This part gives a twin backrest its strength. It lies in a plastic rear shell and carries moulded foam for two riders.

Datum: the shell's bottom edge on its centre line, u sideways, v up. The shell's half outline runs (465, 0), (480, 200), (430, 450), (392, 600), (138, 600), (108, 425), mirrored, with rounded corners. The gap at the top is for the belts. Its floor is flat from 11 mm inside that line.

Two steel bars behind the shell, 50 mm high, are centred at v 130 and 400. From each, 6.3 mm tapping screws enter your part at u ±250. The shell is held by more of them at (±265, 540) and (±395, 320). All reach 16 mm deep. A rider's shoulders can push back with 900 N at v 550. Make 6,000 a year, for open carts.

Screws have to hold directly in this part, and foam has to be glued to its face. Plywood does both without inserts. At 18 mm it takes the screws' 16 mm and keeps their tips 2 mm short of the foam.

The shoulders push above the upper bar, so each side of the board stands up as a cantilever. 900 N at 125 mm above the bar's edge is 113 Nm. Beside the belt gap a side is about 298 mm wide, which gives 298 x 18² / 6 = 16,100 mm³ and 7 MPa, low for plywood.

The outline follows the shell's, 13 mm inside it, and so lies flat within the rounded edge. The belt gap is kept.

Eight 4.5 mm pilot holes, routed with the outline, guide the 6.3 mm screws and keep the plies from splitting.

Rain reaches the board in an open cart. Interior plywood would come apart there and let go of the screws, so this is exterior plywood, bonded to EN 314-2 class 3. Its edges and pilot holes, where end grain lies open to the water, are sealed after routing.

The model, in CadQuery:

```python
"""Back board."""

from math import copysign
import cadquery as cq

UP = cq.Vector(0, 0, 1)
SIDES = (-1, 1)


def shifted(points, d):
    """Corners (u, v, radius) moved d to the left of their run."""
    spots, out = [cq.Vector(u, v) for u, v, _ in points], []
    for i, (here, (*_, r)) in enumerate(zip(spots, points)):
        a = (here - spots[i - 1]).normalized()
        b = (spots[(i + 1) % len(spots)] - here).normalized()
        there = here + UP.cross(a + b) * (d / (1 + a.dot(b)))
        out.append((there.x, there.y, max(r - d * copysign(1, a.cross(b).z), 0)))
    return out


def outline(points, inset=0):
    """A polygon with round corners; a point's third number is its own radius."""
    points = shifted(points, inset)
    wire = cq.Wire.makePolygon([cq.Vector(u, v) for u, v, _ in points], close=True)
    for u, v, radius in points:
        spot = cq.Vector(u, v)
        corner = min(wire.Vertices(), key=lambda vertex: (vertex.Center() - spot).Length)
        wire = wire.fillet2D(radius, [corner])
    return wire


def about_v(half):
    return half + [(-u, v, r) for u, v, r in reversed(half)]


SEAT_Y = 265
BACK_BARS = (-26, 130, 400)
BACK_PLAN = about_v([(465, 0, 70), (480, 200, 400), (430, 450, 400), (392, 600, 72), (138, 600, 72), (108, 425, 30)])
BOARD_T = 18  # exterior plywood, EN 314-2 class 3; edges and pilot holes sealed after routing
BACK_SCREWS = [(s * 250, v) for s in SIDES for v in BACK_BARS[1:]]
SHELL_SCREWS = [(s * u, v) for s in SIDES for u, v in ((SEAT_Y, 540), (395, 320))]

result = (
    cq.Workplane("XY")
    .add(outline(BACK_PLAN, inset=13))
    .toPending()
    .extrude(BOARD_T)
    .faces(">Z")
    .workplane(origin=(0, 0, BOARD_T))
    .pushPoints(BACK_SCREWS + SHELL_SCREWS)
    .hole(4.5)
)
```
